Please design the inner ring of a tapered roller bearing; we need 200,000 a year. Heights are from its back face, which sits on a shaft shoulder with a 0.8 mm fillet.

- Shaft seat: bore 33.338 mm (+0.013/0), ring width 22.225 mm.
- 18 tapered rollers run on it along a 15° cone with its apex on the axis at 93.21 mm. They reach from 76.5 to 93 mm from that apex, and have 0.5 mm edge rounds.
- Each large end is a sphere of 80 mm radius. Its centre is 13 mm from the apex, on a roller axis at 17.5°.
- The caged rollers' small ends leave a circle of about 40.5 mm when lifted. They must not slide off. At assembly the circle opens to 42.0 mm.
- The cage has a 42.8 mm hole from 21.6 to 22.8 mm height; stay 0.3 mm clear.

A shock puts 19.0 kN across each roller and 1.66 kN toward its large end. Our lathe tools can't reach behind a wide shoulder.

The ring must carry the rollers, stop them at their large ends and keep them on at their small ends. That means a 15° raceway between two ribs.

I choose 100Cr6, hot forged, turned and hardened to 61 HRC. Bore, faces, raceway and large rib are then ground, and the last two honed.

The large rib is 54 mm in diameter. Its face slopes at 15.8°, which puts the roller's sphere at 25.7 mm radius, outside the undercut. The undercut lets the wheel run out; it is turned before hardening. Its walls stand 45° apart and open toward the front, so a 35° insert with a 0.4 mm nose gets in. The rib is 3.16 mm thick there, so 1.66 kN a roller bends it to about 165 MPa before the 0.5 mm root radius concentrates it.

The small rib measures 41.4 mm over its rounded lip, between the 40.5 mm that holds the rollers and the 42.0 mm that lets them pass. The back bore edge has a 1.3 mm radius, to clear the shaft's fillet.

CAD program (CadQuery, mm):

```python
"""Cone."""

from math import cos, radians, sin, tan
import cadquery as cq

BORE = 33.338
WIDTH, STAND_BAND = 22.225, 0.2  # 7/8 in: the cone, and the seated bearing
STAND = WIDTH + STAND_BAND / 2  # seated, from back face to back face
CUP_ANGLE = 20
CONE_ANGLE = 15
CUP_THROAT = 51.6  # the raceway's diameter in the plane of the cup's back face
APEX = STAND + CUP_THROAT / 2 / tan(radians(CUP_ANGLE))
SHAFT_RADIUS = 1.3  # once ground, still clears a shaft fillet of 0.8
BORE_EDGE = 0.9
EDGE = 0.3
ROLLER_LENGTH = 16.5
LARGE_END = 93  # from the apex
SMALL_END = LARGE_END - ROLLER_LENGTH
FRONT_FACE = 40.6
SMALL_RIB, SMALL_RIB_EDGE = 41.5, 0.2  # keeps the caged rollers on
SMALL_RIB_AT = SMALL_END - 0.5  # clear of the rollers' small ends
LARGE_RIB = 54
RIB_ANGLE = 15.8  # of the ribs' faces; the rollers' ends touch the large one in the middle of its land
LARGE_RELIEF, SMALL_RELIEF, RELIEF_RADIUS = 1.1, 1, 0.5  # grooves where the raceway's wheel runs out
UNDERCUT, UNDERCUT_ANGLE = 0.9, 45  # the large groove runs on into its rib, for the rib's wheel and for oil


def ray(angle, distance):
    """(r, z) at a distance from the apex, on a line at that angle to the axis."""
    return distance * sin(radians(angle)), APEX - distance * cos(radians(angle))


def on_rib(distance, r):
    """(r, z) on a rib's face, which meets the raceway at that distance from the apex."""
    root_r, root_z = ray(CONE_ANGLE, distance)
    return r, root_z + (r - root_r) * tan(radians(RIB_ANGLE))


RACEWAY_FOOT = ray(CONE_ANGLE, LARGE_END - LARGE_RELIEF)
RACEWAY_TOP = ray(CONE_ANGLE, SMALL_RIB_AT + SMALL_RELIEF)
RIB_FOOT = on_rib(LARGE_END, ray(CONE_ANGLE, LARGE_END)[0] + UNDERCUT)
CONE_SECTION = {
    "bore back": (BORE / 2, 0, SHAFT_RADIUS),
    "back": (LARGE_RIB / 2, 0, EDGE),
    "large rib": (*on_rib(LARGE_END, LARGE_RIB / 2), EDGE),
    "rib foot": (*RIB_FOOT, 0),
    "large root": (RACEWAY_FOOT[0], RIB_FOOT[1] - (RIB_FOOT[0] - RACEWAY_FOOT[0]) * tan(radians(UNDERCUT_ANGLE)), RELIEF_RADIUS),
    "raceway foot": (*RACEWAY_FOOT, 0),
    "raceway top": (*RACEWAY_TOP, 0),
    "small root": (*on_rib(SMALL_RIB_AT, ray(CONE_ANGLE, SMALL_RIB_AT - SMALL_RELIEF)[0]), RELIEF_RADIUS),
    "small rib": (*on_rib(SMALL_RIB_AT, SMALL_RIB / 2), SMALL_RIB_EDGE),
    "front": (FRONT_FACE / 2, WIDTH, EDGE),
    "bore front": (BORE / 2, WIDTH, BORE_EDGE),
}
corners = list(CONE_SECTION.values())

points = [(r, z) for r, z, _ in corners]
section = cq.Sketch().polygon(points + points[:1])
for r, z, radius in corners:
    if radius:
        section.reset().vertices(cq.selectors.NearestToPointSelector((r, z, 0))).fillet(radius)
section.reset()

result = cq.Workplane("XZ").placeSketch(section).revolve(360, (0, 0, 0), (0, 1, 0))
```
